- Sits on a countershaft between a ball bearing and a belt pinion. It stops the belt from running off toward the bearing, and sets the pinion's distance from it.
- Shaft: 8 mm, ground.
- From the bearing's face at z = 0, the pinion starts at z = 4.5.
- It may touch only the bearing's inner ring, whose outside is 11.5 mm on the smaller of the two bearings used.
- Belt: edge at z = 5; on the larger pinion its back runs at 9.5 mm radius.
- An idler's foot stands 14 mm from the shaft's axis. In the upper arm, the printed fence that keeps the cables off the belt stands 12.3 mm from it, from z = 1 up.
- Turns with the shaft; only side drift of the belt loads it.
- 900 a year.

One turned piece does both jobs, as spacer and as flange. Side drift is a small load and the piece turns with pinion and shaft, so plain 6061 bar is enough, without a coating.

The collar is 11 mm across, which keeps it on the inner ring of either bearing. It is 3.5 mm long, and a 1 mm flange brings the total to the 4.5 mm that the pinion needs. The belt's edge runs 0.5 mm clear of it.

At 22 mm the flange stands 1.5 mm above the belt's back, so the belt can't climb over, and it stays 3 mm from the idler's foot and 1.3 mm from the upper arm's cable fence. The bore is 8.05 mm: it slides on and leaves a thin gap for retaining compound. The bore's edge at the bearing and the flange's rim toward the pinion are broken 0.3 mm.

CAD program (OpenSCAD, mm):

```openscad
// Belt flange 22. Keeps the belt on the pinion, and spaces the pinion from its bearing.

$fn = 96;

NECK = 4.5;
shaft = 8;
flange = 22;
collar = 11;
FLANGE_THICK = 1;

bore = (shaft + 0.05) / 2;

// The outline of a turned piece, as (radius, z).
module half_section() {
    polygon([
        [bore + 0.3, 0],
        [collar / 2, 0],
        [collar / 2, NECK - FLANGE_THICK],
        [flange / 2, NECK - FLANGE_THICK],
        [flange / 2, NECK - 0.3],
        [flange / 2 - 0.3, NECK],
        [bore, NECK],
        [bore, 0.3]
    ]);
}

rotate_extrude() half_section();
```
